A small flying toy looks for a hand beneath it with an infrared lamp. This part holds the lamp and keeps its light from spreading sideways to a receiver 31 mm away.

- Lamp: 3.0 mm in diameter, 5.3 mm long over its domed lens, with a flange 3.8 mm across and 1.0 mm high at the back; two legs behind. A boot of black heat-shrink, 4.2 mm across, covers the flange, the back and the legs.
- Seat: a round hole straight down through an ABS ear. Datum is the shoulder at its top. The hole is 5.14 mm wide there and 5.01 mm at its bevelled mouth, 6.2 mm below. Above the shoulder the well is 5.9 mm wide.
- Everything goes in from above. Nothing may stand out of the mouth, where the toy lands.
- Loads: only the lamp's own weight and landing shocks.
- 100,000 a year.

The lamp's light has to leave downward only, so I make a black tube longer than the lamp. The lamp's flange and back stay above the tube, where the black boot covers them. ABS glues well to the ABS ear, whose hole must be masked when the frame is metallised, and the black pigment stops the light.

A collar, 5.8 mm across and 1.0 mm high, lands on the shoulder and sets the depth. Below it the tube is 5.1 mm wide and tapers by 0.6 degrees a side, as the hole does. It reaches 6.0 mm down, so it ends 0.2 mm inside the mouth.

The bore starts at 3.08 mm, which leaves a film of glue round the 3.0 mm lamp, and narrows toward the mouth. The lamp's flange rests on the tail, so 4.3 mm of lamp lies inside the 7.0 mm tube and the lens sits 2.7 mm deep. From the tip of the lens that leaves a cone of about 28 degrees each side.

The mould parts in the collar, and a pin on the core forms the bore, so it opens without slides.

The part in CadQuery (millimetres):

```python
"""Emitter sleeve, drawn upside down: z = 0 is the collar's tail, 1.0 mm above the ear's shoulder, and +z points down to the mouth."""

from math import radians, tan
import cadquery as cq

FINE_DRAFT = 0.6
LED_D = 3.0
RECEIVER_FLANGE_D = 5.8
FLANGE_H = 1.0
SLEEVE_D = 5.1
EAR_SLEEVE_L = 7.0
GLUE_PLAY = 0.04


def slope(angle):
    return tan(radians(angle))


def peg(d, z0, z1, draft):
    """A round peg, d across at z0, that widens upward by its draft."""
    h = z1 - z0
    cone = cq.Solid.makeCone(d / 2, d / 2 + h * slope(draft), h, cq.Vector(0, 0, z0))
    return cq.Workplane(obj=cone)


length = EAR_SLEEVE_L
collar_h = FLANGE_H

sleeve = peg(SLEEVE_D, collar_h, length, -FINE_DRAFT).faces(">Z").edges().chamfer(0.2)
collar = cq.Workplane("XY").circle(RECEIVER_FLANGE_D / 2).extrude(collar_h)

result = (
    sleeve.union(collar)
    .cut(peg(LED_D + 2 * GLUE_PLAY, 0, length, -FINE_DRAFT))
    .cut(peg(LED_D + 0.3, 0, 0.2, -45))
)
```
